To lift a full dust bin out of a robot vacuum, the owner pinches something on the bin's ABS lid between thumb and finger. The lid has a trough 21.5 mm wide and 104 mm long, sunk 2 mm below its top. Measured from the trough's middle, there is a solid floor out to 26 mm each way, and beyond it, out to 52 mm, a finger well that goes 15 mm deeper. The grip fills part of this trough and may not stand above the lid's top. Allow for a 20 N tug, as the bin sits between seals. It is joined to the lid for good, 50,000 times a year.

A flat bar is enough, if its ends reach out over the wells. I make it 67.6 mm long, so that each end overhangs its well by about 8 mm. A finger hooks under that lip and still has some 18 mm of open well to enter by.

It is 2 mm thick and so lies flush with the lid. Its width of 21.1 mm leaves 0.2 mm on each side of the trough, and the corners are rounded to drop in easily.

The weld ends 2 mm short of each well, so half the tug, 10 N, at the bar's tip has an arm of 9.8 mm and gives 98 N·mm. The section modulus is 21.1 x 2² / 6 = 14 mm³, so the stress is about 7 MPa. The bar is ABS like the lid, so the two can be welded over the 52 mm of solid floor. At this number a year that means ultrasonics, and such a weld needs ridges to start from: flat on flat, it would hold unevenly. So the bar's underside has two ridges along its length, 0.4 mm high, 0.8 mm wide at the root and 48 mm long, centred over the solid floor and 5 mm in from the long sides; they melt away, and the bar still lies flush. It is moulded flat and gated at its side, away from the face that shows.

The part in CadQuery (millimetres):

```python
"""Bin grip. Welded into the lid; thumb and fingers hook under its ends.

The origin is on the floor under the robot's centre, with x forward, y left and z up.
The trough's middle is at x = -29.25, y = -8, and its floor at z = 79.5."""

import cadquery as cq

THIN = 2  # thickness of the lid and of this bar
ROLLER_Y = -8
BIN_TOP = 78.5
BIN_LID = BIN_TOP + 1
GRIP_X = (-42, -16.5)
GRIP_HALF = 26
GRIP_LIP = 8
RIDGE_H, RIDGE_W, RIDGE_L, RIDGE_INSET = 0.4, 0.8, 48, 5  # the weld starts from these; inset from the bar's long sides


def grip_bar(near, far, grow=0):
    """A bar over a stretch of the trough's plan, from near to far along y, counted from the trough's middle."""
    return (
        cq.Workplane("XY", origin=((GRIP_X[0] + GRIP_X[1]) / 2, ROLLER_Y + (near + far) / 2, BIN_LID))
        .rect(GRIP_X[1] - GRIP_X[0] - 2 * THIN + 2 * grow, far - near + 2 * grow)
        .extrude(THIN)
        .edges("|Z")
        .fillet(2 + grow)
    )


def weld_ridge(x):
    """A weld ridge along y: a triangle that points down from the bar's underside."""
    return (
        cq.Workplane("XZ", origin=(x, ROLLER_Y + RIDGE_L / 2, BIN_LID))
        .polyline([(-RIDGE_W / 2, 0), (0, -RIDGE_H), (RIDGE_W / 2, 0)])
        .close()
        .extrude(RIDGE_L)
    )


grip = grip_bar(-GRIP_HALF - GRIP_LIP, GRIP_HALF + GRIP_LIP, -0.2)
for x in (GRIP_X[0] + THIN + 0.2 + RIDGE_INSET, GRIP_X[1] - THIN - 0.2 - RIDGE_INSET):
    grip = grip.union(weld_ridge(x))  # drawn as moulded: they reach below the trough's floor until they melt

result = grip
```
